The first gear stage of a conveyor drum motor needs its stationary internal gear.

- Three acetal planets mesh with it: module 0.8, 24 teeth, 25° pressure angle, profile shift −0.2, with 0.16 mm of backlash already taken off their teeth. Their centres are 14.4 mm from the axis and their faces 8 mm wide.
- The aluminium housing round it has a 55 mm bore with a flat seat. Three keyways, 6 mm wide and 120° apart, reach out to 30.3 mm radius.
- A shield closes the bore 8 mm from that seat, and the ring must not be squeezed between them.
- Reaction torque is 1.45 N·m in normal running and 3.2 N·m when the belt jams, in either direction.
- It works in warm mineral oil, with no access after assembly.
- 10,000 rings a year, at low cost.

The centre distance plus the planets' 9.6 mm pitch radius gives 24 mm, so the ring has 60 teeth of module 0.8. Cutting 60 internal teeth would cost far more than moulding them, and PA6 runs well against plastic planets in oil.

The outside is 54.8 mm, so the ring drops into its bore with 0.1 mm all round. Its thickness is 7.8 mm, leaving 0.2 mm under the shield. About 2.5 mm of wall remains behind the tooth roots.

Torque goes out through three moulded keys, 5.8 mm wide, reaching to 30 mm radius. In a jam each takes about 3.2 / 0.0287 / 3 = 37 N, so no screws or press fit are needed. Half a degree of draft on the outside frees the ring from its mould. The gate can sit on a key, away from the teeth.

The model, in CadQuery:

```python
"""Fixed ring."""

from math import acos, cos, pi, radians, sin, tan
import cadquery as cq

RING_1 = (0.8, 60, -0.2, 0)
FACE, PRESSURE_ANGLE = 8, 25
RING_1_D = 55
KEY_W = 6
RING_PLAY = 0.2
THIRDS = (0, 120, 240)  # planets and keys


def teeth(wheel, inner=False):
    """Involute outline with a tooth on +x; for an inner wheel, the outline of its hole."""
    module, count, shift, thin = wheel
    alpha, pitch = radians(PRESSURE_ANGLE), module * (count / 2 + shift)
    base = module * count / 2 * cos(alpha)
    low, high = pitch - module * (0.7 if inner else 1), pitch + module
    root, tip = (low, high + module / 4) if inner else (low - module / 4, high)

    def polar(r, angle):
        return (r * cos(angle), r * sin(angle))

    def flank(r, side, k):
        roll = acos(base / max(r, base))
        half = (pi / 2 + 2 * shift * tan(alpha) + (thin if inner else -thin)) / count + tan(alpha) - alpha - tan(roll) + roll
        return polar(r, side * half + 2 * pi * k / count)

    radii = [low + (high - low) * i / 6 for i in range(7)]
    outline = cq.Workplane("XY").moveTo(*flank(low, -1, 0))
    for k in range(count):
        outline = (
            outline
            .spline([flank(r, -1, k) for r in radii[1:]], includeCurrent=True)
            .threePointArc(polar(tip, 2 * pi * k / count), flank(high, 1, k))
            .spline([flank(r, 1, k) for r in radii[-2::-1]], includeCurrent=True)
            .threePointArc(polar(root, 2 * pi * (k + 0.5) / count), flank(low, -1, k + 1))
        )
    return outline.close()


key = cq.Sketch().rect(4, KEY_W - RING_PLAY).vertices().fillet(0.5).reset()

profile = (
    cq.Sketch()
    .circle((RING_1_D - RING_PLAY) / 2)
    .parray(RING_1_D / 2 + 0.5, 0, 360, len(THIRDS))
    .face(key)
    .reset()
    .clean()
)

hole = teeth(RING_1, inner=True).extrude(FACE).rotate((0, 0, 0), (0, 0, 1), 180 / RING_1[1])

result = (
    cq.Workplane("XY")
    .placeSketch(profile)
    .extrude(FACE - RING_PLAY, taper=0.5)
    .cut(hole)
)
```
